This piece hangs a worn arm-lifting machine on the left shoulder, running up the back, over and down the chest. We need 2 a year.

Datum: mid-width of its rear face, level with the lower hoop. Hinge leaves, 25 mm high, sit on the rear face and on a front face 235 mm ahead, at heights 0 and 105. At each place two leaves sit side by side, each with one pair of M3 screws: ±6.5 across, ±7 in height. A drive plate sits on the rear face with six M3 at ±6.5 across, heights 217, 230 and 243. A pivot's M5 screw passes through a front face 210 mm ahead, at height 230, 5 mm inboard.

The piece rests on the clothed shoulder, whose top is at height 300. The drive plate brings in up to 50 N m about the fore-and-aft axis. It is worn over clothing, indoors.

The load decides the section. If all 50 N m passes one pair of M3 holes, a 25 × 3 mm bar has a section modulus of about 250 mm³ there, so 200 MPa. 6061-T6 yields at 240.

Flat bar bent over formers needs no tooling beyond the formers. The crown is a shallow arc between a 40 mm bend at the back and a 48 mm one at the front, with its underside at 300 mm at the top, where it rests on the shoulder. Two opposite 20° bends of 60 mm radius step the front leg out from 210 to 235 mm, below the pivot and above the upper hinge.

Both ends stop 12.5 mm below the datum, flush with the hinge leaves. All M3 holes are tapped straight into the 3 mm bar, six turns of thread, so no nuts press on the wearer. Holes are drilled in a jig after bending, since the bends would shift them.

CAD program (CadQuery, mm):

```python
"""Left shoulder band."""

import math
import cadquery as cq

RIGHT, LEFT = SIDES = (1, -1)
BAR_W, BAR_T = 25, 3
HOOPS = (0, 105)
CAGE_DEPTH, CHEST_DEPTH, CREST = 235, 210, 303
BACK_R, CHEST_R, CROWN_ANGLE = 40, 48, 25
RAMP_Z, RAMP_R, RAMP_ANGLE = 122, 60, 20  # the front leg steps out over the chest
HINGE_GAP = 2.5
HINGE_HOLES = [(8.5, -7), (8.5, 7)]
HINGE_X = BAR_W / 2 + HINGE_GAP
AXIS_X, AXIS_Z = -5, 230  # the lift axis against the foot of the rear upright
UPRIGHT_SCREWS = [(x - AXIS_X, y) for x in (6.5, -6.5) for y in (13, 0, -13)]
CLEAR = {2.5: 2.9, 3: 3.4, 4: 4.5, 5: 5.5}


def polar(origin, distance, angle):
    angle = math.radians(angle)
    return origin[0] + distance * math.cos(angle), origin[1] + distance * math.sin(angle)


def bar_path(start, heading, moves):
    """Centre line of a bent bar in the XZ plane. A move is a length, or (angle to the left, radius)."""
    here = start
    path = cq.Workplane("XZ").moveTo(*start)
    for move in moves:
        if isinstance(move, tuple):
            angle, radius = move
            inward = heading + math.copysign(90, angle)
            centre = polar(here, radius, inward)
            middle, end = (polar(centre, -radius, inward + a) for a in (angle / 2, angle))
            path = path.threePointArc(middle, end)
            heading += angle
        else:
            end = polar(here, move, heading)
            path = path.lineTo(*end)
        here = end
    return path.wire()


def bent_bar(route, width, thickness=BAR_T):
    (x, z), heading, _ = route
    way = (math.cos(math.radians(heading)), 0, math.sin(math.radians(heading)))
    profile = cq.Plane(origin=(x, 0, z), xDir=(0, 1, 0), normal=way)
    return cq.Workplane(profile).rect(width, thickness).sweep(bar_path(*route))


def shoulder_route():
    ramp = math.radians(RAMP_ANGLE)
    slope = (CAGE_DEPTH - CHEST_DEPTH - 2 * RAMP_R * (1 - math.cos(ramp))) / math.sin(ramp)
    ramp_top = RAMP_Z + 2 * RAMP_R * math.sin(ramp) + slope * math.cos(ramp)
    sin, cos = math.sin(math.radians(CROWN_ANGLE)), math.cos(math.radians(CROWN_ANGLE))
    crown_r = (CHEST_DEPTH - BAR_T - (BACK_R + CHEST_R) * (1 - sin)) / (2 * sin)
    eaves, foot = CREST - BAR_T / 2 - crown_r * (1 - cos), -BAR_W / 2
    return (BAR_T / 2, foot), 90, [
        eaves - BACK_R * cos - foot, (CROWN_ANGLE - 90, BACK_R), (-2 * CROWN_ANGLE, crown_r), (CROWN_ANGLE - 90, CHEST_R),
        eaves - CHEST_R * cos - ramp_top, (RAMP_ANGLE, RAMP_R), slope, (-RAMP_ANGLE, RAMP_R), RAMP_Z - foot]


def shoulder_holes():
    """The M3 holes for the hinges and the motor plate, each on the band's outer face."""
    hinge = [(k * (HINGE_X - x), z + y) for x, y in HINGE_HOLES for k in (1, -1) for z in HOOPS]
    plate = [(AXIS_X + x, AXIS_Z + y) for x, y in UPRIGHT_SCREWS]
    back = cq.Workplane("YZ").pushPoints(hinge + plate).circle(3 / 2).extrude(BAR_T)
    front = cq.Workplane("YZ", origin=(CAGE_DEPTH, 0, 0)).pushPoints(hinge).circle(3 / 2).extrude(-BAR_T)
    return back, front


def pivot_hole(side):
    return (
        cq.Workplane("YZ", origin=(CHEST_DEPTH, -side * AXIS_X, AXIS_Z))
        .circle(CLEAR[5] / 2)
        .extrude(-BAR_T)
    )


side = LEFT

band = bent_bar(shoulder_route(), BAR_W)
for holes in shoulder_holes():
    band = band.cut(holes)
band = band.cut(pivot_hole(side))

result = band
```
